One shaft joins motor and pump in a hydraulic hand tool, at up to 13,000 rpm and 1.4 N m. Places count from the main bearing's rear face.

- Ahead: main bearing, bore 17 mm, at 0 to 10 mm; seal for 16 mm, 15 to 22; counterweight, bore 15, 66.5 to 75.5, with a set screw; cam needle bearing, bore 12, 75.7 to 85.7; nose needle bearing, bore 8, 89 to 99. The needle bearings lack inner rings.
- Behind: fan, bore 14, 6.5 to 14; rotor core, bore 12, 33.5 to 73.5; sensor magnet, bore 11, 82 to 86; tail bearing, bore 8, 94 to 101.
- The cam bearing runs 1.5 mm off centre and pushes four 8 mm plungers in turn, against 300 bar.
- A 3 mm key aligns core and magnet.
- The nose enters the main bearing, takes the seal, then picks up the loose cam bearing.
- 3,000 a year.

Needles roll directly on the nose and the eccentric, so both need a hard skin over a tough core. I turn the shaft from 16MnCr5, case harden it and grind the seats.

The eccentric is part of the shaft: 12 mm in diameter, 1.5 mm off centre. It reaches from 4.5 to 7.5 mm from the axis. Its bearing therefore passes over the 8 mm nose, and the eccentric itself through seal and main bearing. A 35 degree cone on its front lifts the loose cam bearing into place.

A plunger pushes with 50.3 mm² x 30 MPa = 1.5 kN. The nose bearing takes about 1.3 kN of it, 5.5 mm from the eccentric's front, which bends the 8 mm journal to about 141 MPa.

A 21 mm collar locates main bearing and fan. Behind it the seats step down for assembly from the tail. One keyway reaches core and magnet; a flat takes the counterweight's screw.

The part in CadQuery (millimetres):

```python
"""Shaft. x runs from nose to tail; the main bearing's rear face, the brief's datum, is at x = 187.5."""

import math
import cadquery as cq


def polar(radius, *angles):
    return [(radius * math.cos(math.radians(a)), radius * math.sin(math.radians(a))) for a in angles]


GASKET = 0.5  # drawn at the sheet's thickness, before the screws squeeze it
CYL_X = GASKET
CYL_L = 87
PUMP_X = CYL_X + CYL_L
CAM_ROOM_X = 14
NOSE_SEAT = 1
THROW = 1.5
CAM_PIN = 12
CAM_W = 10
CAM_TURN = 45
ECCENTRIC = polar(THROW, CAM_TURN)[0]
CASE_X = PUMP_X + GASKET
CASE_L = 80
PLATE_X = CASE_X + CASE_L + GASKET
BEARING_X = 9
BEARING_L = 10
CAM_X, LEAD_L, LEAD_D, LEAD_ANGLE = PUMP_X + CAM_ROOM_X + 0.5, 3, 11, 35  # a cone lifts the cam bearing onto the eccentric
WEIGHT_X = CAM_X + CAM_W
WEIGHT_L = 9
WEIGHT_BORE = 15
BACK_TURN, FLAT_R, FLAT_W = CAM_TURN + 180, 6.5, 5  # the counterweight's flat and the keyway lie opposite the cam
COLLAR_X = PLATE_X + BEARING_X + BEARING_L
FAN_X = 194
STACK_X = 221
SENSOR_X = 269.5
TAIL_X = 281.5
SHAFT_D, MAIN_SEAT, FAN_SEAT, ROTOR_SEAT, JOURNAL = 16, 17, 14, 12, 8  # ball bearing seats k5, the nose h5; the fan's seat is knurled
SHAFT_SECTION = [(PUMP_X + NOSE_SEAT, 0), (PUMP_X + NOSE_SEAT, JOURNAL, 1), (WEIGHT_X, JOURNAL), (WEIGHT_X, WEIGHT_BORE - 0.04),
                 (WEIGHT_X + WEIGHT_L, WEIGHT_BORE - 0.04), (WEIGHT_X + WEIGHT_L + 2, SHAFT_D), (COLLAR_X - BEARING_L - 2, SHAFT_D),
                 (COLLAR_X - BEARING_L, MAIN_SEAT), (COLLAR_X, MAIN_SEAT), (COLLAR_X, 21), (FAN_X, 21), (FAN_X, FAN_SEAT + 0.08), (STACK_X, FAN_SEAT + 0.08, 0.3),
                 (STACK_X, ROTOR_SEAT + 0.03), (SENSOR_X - 2, ROTOR_SEAT + 0.03), (SENSOR_X, 10.95), (TAIL_X, 10.95, 0.3), (TAIL_X, JOURNAL),
                 (TAIL_X + 7, JOURNAL, 0.5), (TAIL_X + 7, 0)]
KEY_W, KEY_L, KEY_FLOOR = 3, 20, ROTOR_SEAT / 2 - 1.8  # DIN 6885; one key sets the sensor magnet's poles by the rotor's
KEY_X = SENSOR_X + 4 - KEY_L / 2


def chamfered(section):
    """The corners of a turned section, with its chamfers drawn out."""
    sign, corners = lambda v: (v > 1e-6) - (v < -1e-6), []
    for k, (z, d, *c) in enumerate(section):
        for zn, dn, *_ in (section[k - 1], section[(k + 1) % len(section)]) if c else ():
            along = abs(zn - z) > abs(dn - d)
            corners.append((z + along * c[0] * sign(zn - z), d + (not along) * 2 * c[0] * sign(dn - d)))
        corners += [] if c else [(z, d)]
    return corners


def turned(section):
    points = [(x, d / 2) for x, d in chamfered(section)]
    return cq.Workplane("XY").polyline(points).close().revolve(360, (0, 0, 0), (1, 0, 0))


def opposite_cam(x, radius):
    """A place on the shaft whose z points outward."""
    origin = (x, *polar(radius, BACK_TURN)[0])
    outward = (0, *polar(1, BACK_TURN)[0])
    return cq.Workplane(cq.Plane(origin, (1, 0, 0), outward))


lead_x = CAM_X - LEAD_L
lead_end_d = LEAD_D + 2 * (LEAD_L + CAM_W) * math.tan(math.radians(LEAD_ANGLE))
lead = turned([(lead_x, 0), (lead_x, LEAD_D), (WEIGHT_X, lead_end_d), (WEIGHT_X, 0)])
cam = (
    cq.Workplane("YZ")
    .workplane(offset=lead_x)
    .center(*ECCENTRIC)
    .circle(CAM_PIN / 2)
    .extrude(LEAD_L + CAM_W)
    .intersect(lead)
)

key = opposite_cam(KEY_X, KEY_FLOOR).slot2D(KEY_L, KEY_W).extrude(KEY_W)
flat = opposite_cam(WEIGHT_X + WEIGHT_L / 2, FLAT_R).box(FLAT_W, SHAFT_D, 2, centered=(True, True, False))

shaft = turned(SHAFT_SECTION).union(cam).cut(key).cut(flat)

result = shaft
```
